A soft plastic hood, wall 3 mm, is held to an aluminium lip by six M6 button-head screws (head Ø10.5). Plastic creeps, so the screws would work loose if they clamped it. Please design a piece for each screw that takes the clamping force: 900 a year.

Datum: the hood's outer face. The lip's face lies 4 mm behind it. The hole in the hood is Ø10.4, because the hood needs room to settle. An O-ring, 8 mm bore and 1.5 mm cord, has to seal the hole. The screw is tightened to about 1 kN. The outside is splashed and wiped down.

The screw should press metal on metal, so I use a flanged sleeve whose body is exactly 4 mm long, from the hood's face to the lip. The hood is then held by the flange without being squeezed.

The body is Ø8 to fit the O-ring, which fills the 1.2 mm gap to the hole with a fifth of squeeze. That is 0.3 mm, so a hole further off centre than this could leak on one side. The bore is 6.4 mm for M6. That leaves a 0.8 mm wall; at its chamfered end 1 kN gives about 92 MPa on the lip, so the screws must stay lightly tightened.

The flange is Ø13 and 1.6 mm thick. Even with the hood 1.2 mm off centre it still just covers the 10.4 mm hole. Stainless 303 turns freely from bar and needs no coating on the outside of the hood. The edges are tumbled, since hands wipe over them.

The model, in CadQuery:

```python
"""Hood sleeve. A hood screw clamps it to the outer arm's lip, so no preload passes through the plastic; z = 0 is the hood's outside."""

import cadquery as cq

LIP_INSET = (4, 8.2)
SLEEVE_D, SLEEVE_BORE, SLEEVE_FLANGE_D, SLEEVE_FLANGE_T, SLEEVE_CHAMFER = 8, 6.4, 13, 1.6, 0.3  # under each hood screw

result = (
    cq.Workplane("XY")
    .workplane(offset=-LIP_INSET[0])
    .circle(SLEEVE_D / 2)
    .extrude(LIP_INSET[0])
    .faces("<Z")
    .edges()
    .chamfer(SLEEVE_CHAMFER)
    .union(cq.Workplane("XY").circle(SLEEVE_FLANGE_D / 2).extrude(SLEEVE_FLANGE_T))
    .cut(
        cq.Workplane("XY")
        .workplane(offset=-LIP_INSET[0])
        .circle(SLEEVE_BORE / 2)
        .extrude(LIP_INSET[0] + SLEEVE_FLANGE_T)
    )
)
```
